Design the upper cover for a spraying drone's nose. It keeps spray, rain and sun off the electronics and comes off for service.

Heights are from the deck's top, y from the aircraft's middle, negative forward.
1. It meets a lower cover at height 4. That rim bows from x ±168, y -405 to y -413 at the middle, with 48 mm corners, and widens toward ±185 at y -200. The lower cover itself ends at y -319; behind it the arms' forks reach up to height 3.2.
2. Four 4.2 mm tapping screws come up through the deck at (±150, -362) and (±85, -388), and stand 11.5 mm above it.
3. An electronics case beneath is 24 mm high at y -400 and 35 mm at y -287; it is 140 mm wide in front, 272 mm from y -359 back.
4. The tank behind starts at y -259 within x ±59, and at y -240 from x ±81 to ±132. From there it slants back to y -213 at x ±178.
5. No screws may show from above.
6. 400 a year.

Hidden screws mean that the fixings must grow from the inside of the skin. A thermoformed sheet can't give such bosses without gluing, so I mould the cover, in ASA for the sun, with a 2.5 mm wall.

Four slim bosses reach down to the deck, where the screws enter them from below. Each has a tapered pilot hole of 3.5 mm at its mouth. They are round and under 9 mm across, to limit sink marks on the visible skin. At the roof their walls are still 2.9 mm thick, more than the skin itself, so faint marks will show unless the mould gives the skin a texture.

The roof rises toward the tank in a wedge, as the case beneath does, and its cheeks fall away to the sides so that liquid runs off. A raised spine runs along the middle. The side walls lean in by about 3° for the mould. The rear edge is cut to the tank's outline with about 2 mm of gap, so the cover lifts straight off with the tank in place. Outside x ±157 the edge runs straight out at y -228, and the gap grows to 15 mm at x ±178, well behind the electronics case.

The part in FreeCAD (millimetres):

```python
"""Nose cover, in its place on the aircraft: z is the height over the ground, and the deck's top lies at 596."""

import math

import FreeCAD as App
import Part
from FreeCAD import Vector

ARM_Z = 564  # arm tubes and side beams, over the ground
BEAM_H = 60
BEAM_TOP = ARM_Z + BEAM_H / 2
SHEET = 2
DECK_TOP = BEAM_TOP + SHEET
SEAM_Z, COVER_WALL, COVER_NOSE, COVER_CORNER, COVER_TAIL, COVER_R = 600, 2.5, -413, (168, -405), (185, -200), 48
NOSE_ROWS = [(-420, 616, 0.2, 1), (-380, 635, 1.3, 4), (-330, 650, 4, 11), (-265, 662, 8, 22), (-195, 666, 10, 29)]
SPINE_W, CROWN_DROP, CROWN_W = 58, 20, 190
NOSE_EDGE = [(60, -261), (82, -242), (133, -242), (157, -228), (195, -228), (195, -100)]
COVER_SCREWS = [(s * x, y) for s in (1, -1) for x, y in ((150, -362), (85, -388))]
TRAY_Z = 541


def tan(angle):
    return math.tan(math.radians(angle))


def both(half):
    """A whole outline from its +x half."""
    return [*half, *[(-x, y) for x, y in reversed(half)]]


def face(points, z=0):
    corners = [Vector(x, y, z) for x, y in points]
    return Part.Face(Part.makePolygon(corners + corners[:1]))


def post(base, d, height, draft=1):
    """A round boss, or a core pin, that narrows as it rises (or falls, if height is negative)."""
    tip = d / 2 - abs(height) * tan(draft)
    return Part.makeCone(d / 2, tip, abs(height), base, Vector(0, 0, 1 if height > 0 else -1))


TAPPING_PILOT = 3.3  # for 4.2 mm tapping screws


def flip(p):
    return Vector(-p.x, p.y, p.z)


def spline(points):
    curve = Part.BSplineCurve()
    curve.interpolate(points)
    return curve.toShape()


def cover_plan(z, inset):
    corner = Vector(COVER_CORNER[0] - inset, COVER_CORNER[1] + inset, z)
    tail = Vector(COVER_TAIL[0] - inset, COVER_TAIL[1], z)
    nose = Vector(0, COVER_NOSE + inset, z)
    r = COVER_R - inset

    # the wide arc across the nose
    sag = corner.y - nose.y
    bow_r = (corner.x**2 + sag**2) / (2 * sag)
    bow = nose + Vector(0, bow_r, 0)

    # the corner's round touches that arc and the straight side
    along = (tail - corner).normalize()
    inward = Vector(-along.y, along.x, 0)
    q = corner + inward * r - bow
    t = -q.dot(along) - math.sqrt(q.dot(along) ** 2 - q.dot(q) + (bow_r - r) ** 2)
    side = corner + along * t
    centre = side + inward * r
    front = bow + (centre - bow) * (bow_r / (bow_r - r))
    middle = centre + ((front - centre) + (side - centre)).normalize() * r

    outline = [
        Part.Arc(flip(front), nose, front),
        Part.Arc(front, middle, side),
        Part.LineSegment(side, tail),
        Part.LineSegment(tail, flip(tail)),
        Part.LineSegment(flip(tail), flip(side)),
        Part.Arc(flip(side), flip(middle), flip(front)),
    ]
    return Part.Wire([g.toShape() for g in outline])


def crown_section(y, z, spine, flank):
    cheek = [
        Vector(x, y, z - CROWN_DROP * ((x - SPINE_W) / (CROWN_W - SPINE_W)) ** 2.4)
        for x in (SPINE_W + flank, 110, 150, CROWN_W)
    ]
    far_cheek = [flip(p) for p in reversed(cheek)]
    base = Part.makePolygon([cheek[-1], Vector(CROWN_W, y, TRAY_Z), Vector(-CROWN_W, y, TRAY_Z), far_cheek[0]])
    ridge = Part.makePolygon([far_cheek[-1], Vector(-SPINE_W, y, z + spine), Vector(SPINE_W, y, z + spine), cheek[0]])
    return Part.Wire([spline(cheek), *base.Edges, spline(far_cheek), *ridge.Edges])


def hood(rows, inset):
    """The solid under an upper cover's skin, or so far inside it."""
    walls = Part.makeLoft([cover_plan(SEAM_Z - (inset > 0), inset), cover_plan(SEAM_Z + 100, inset + 5)], True, True)
    crown = Part.makeLoft(
        [crown_section(y, z - 1.06 * inset, spine, flank) for y, z, spine, flank in rows], True, False, False, 8
    )
    body = walls.common(crown).Solids[0]
    brow = [
        e
        for e in body.Edges
        if e.BoundBox.ZMin > SEAM_Z + 2
        and e.CenterOfMass.y < COVER_TAIL[1] - 1
        and (abs(e.CenterOfMass.x) > 125 or e.CenterOfMass.y < -400)
    ]
    return body.makeFillet(4 - inset, brow)


def upper_cover(rows, edge):
    skin, mid_wall = hood(rows, 0), hood(rows, COVER_WALL / 3)
    cover = skin.cut(hood(rows, COVER_WALL))
    for x, y in COVER_SCREWS:  # bosses that stand on the deck
        upright = Part.makeLine(Vector(x, y, 0), Vector(x, y, 1000))
        roof = max(v.Z for v in upright.common(skin).Vertexes)
        foot = Part.makeBox(10, 10, SEAM_Z - DECK_TOP, Vector(x - 5, y - 5, DECK_TOP))
        boss = post(Vector(x, y, roof + 2), 8.7, DECK_TOP - roof - 2, 0.55).common(foot.fuse(mid_wall))
        pilot = post(Vector(x, y, DECK_TOP), TAPPING_PILOT + 0.2, roof - DECK_TOP - 3, 0.52)
        cover = cover.fuse(boss).cut(pilot)
    cover = cover.cut(face(both(edge), -1000).extrude(Vector(0, 0, 2000)))
    return cover.removeSplitter()


result = upper_cover(NOSE_ROWS, NOSE_EDGE)
Part.show(result)
```
